- Holds the outer ring of a motor's front ball bearing against its shoulder.
- Datum: rear face of that outer ring z = 0, rearward positive.
- Outer ring: 110 mm outside. Only its rim may be touched; the abutment's bore may be 99 mm at most and must clear the bearing's seal inside 95 mm.
- Bearing seat: bore 110 in an aluminium shield whose rear face is at z = 1.7, 140 mm across.
- Four M6 screws come through the shield on a 125 mm circle at 45°; their tips reach z = 9.
- A 66 mm shaft collar turns inside, from z = 0 on, at 1,650 rpm.
- Live end turns begin at z = 16.8.
- Load: a 24 kg rotor, when the motor is stood on its rear end. The seat loosens when hot, so the ring must stay clamped.
- 200 a year.

The ring must be clamped, not just stopped, so the part touches the bearing before the shield. A lip 2 mm high enters the 110 mm seat and presses on the outer ring. The body then stands 0.3 mm off the shield, and the screws' pull goes into the bearing.

The lip is 109.7 mm outside and 98 mm inside, so it stays on the rim. Behind it the bore closes to 70 mm, which covers the bearing and leaves 2 mm around the turning collar.

The body is 140 mm across and 8 mm thick. It ends at z = 10, 6.8 mm from the end turns. Only about 7 mm of M6 thread engages, so I choose C45 steel rather than aluminium. The rotor's weight, 235 N over four screws, is small beside their clamp.

It is turned from tube, drilled, tapped through and blackened.

The part in FreeCAD (millimetres):

```python
"""Bearing retainer.

Here z = 0 is the front face of the body, which is z = 2 in the brief; rearward is positive in both.
A name that ends in _AT is a distance along the shaft from the motor's flange face.
"""

import math

import FreeCAD as App
import Part
from FreeCAD import Vector

FRONT_BEARING, FRONT_BEARING_AT = (50.0, 110.0, 27.0), 10.0  # 6310
FRONT_SHOULDER_AT = FRONT_BEARING_AT + FRONT_BEARING[2]
RETAINER_D, RETAINER_AT, RETAINER_T, RETAINER_PCD = 140.0, 39.0, 8.0, 125.0
RETAINER_LIP = RETAINER_AT - FRONT_SHOULDER_AT
RETAINER_OUT = [(FRONT_BEARING[1] - 0.3, -RETAINER_LIP, 0.5), (FRONT_BEARING[1] - 0.3, 0), (RETAINER_D, 0, 0.5), (RETAINER_D, RETAINER_T, 1)]
RETAINER_BORE = [(98, -RETAINER_LIP), (98, 1), (70, 1), (70, RETAINER_T, 0.5)]


def polar(radius, degrees):
    return radius * math.cos(math.radians(degrees)), radius * math.sin(math.radians(degrees))


def bolt_circle(diameter, count, start=0):
    return [polar(diameter / 2, start + k * 360 / count) for k in range(count)]


def chamfered(outline):
    """A closed outline as (diameter, z), its chamfers cut."""
    points = []
    for k, (d, z, *chamfer_size) in enumerate(outline):
        if not chamfer_size:
            points.append((d, z))
            continue
        for other in (outline[k - 1], outline[(k + 1) % len(outline)]):
            share = chamfer_size[0] / math.hypot((other[0] - d) / 2, other[1] - z)
            points.append((d + (other[0] - d) * share, z + (other[1] - z) * share))
    return points


def half_section(outside, bore):
    """The half section between an outside and a bore, both listed from front to rear."""
    points = [Vector(d / 2, 0, z) for d, z in chamfered(outside + bore[::-1])]
    return Part.Face(Part.makePolygon(points + points[:1]))


retainer = half_section(RETAINER_OUT, RETAINER_BORE).revolve(Vector(0, 0, 0), Vector(0, 0, 1), 360)
for x, y in bolt_circle(RETAINER_PCD, 4, 45):
    retainer = retainer.cut(Part.makeCylinder(6 / 2, RETAINER_T, Vector(x, y, 0)))

result = retainer
Part.show(result)
```
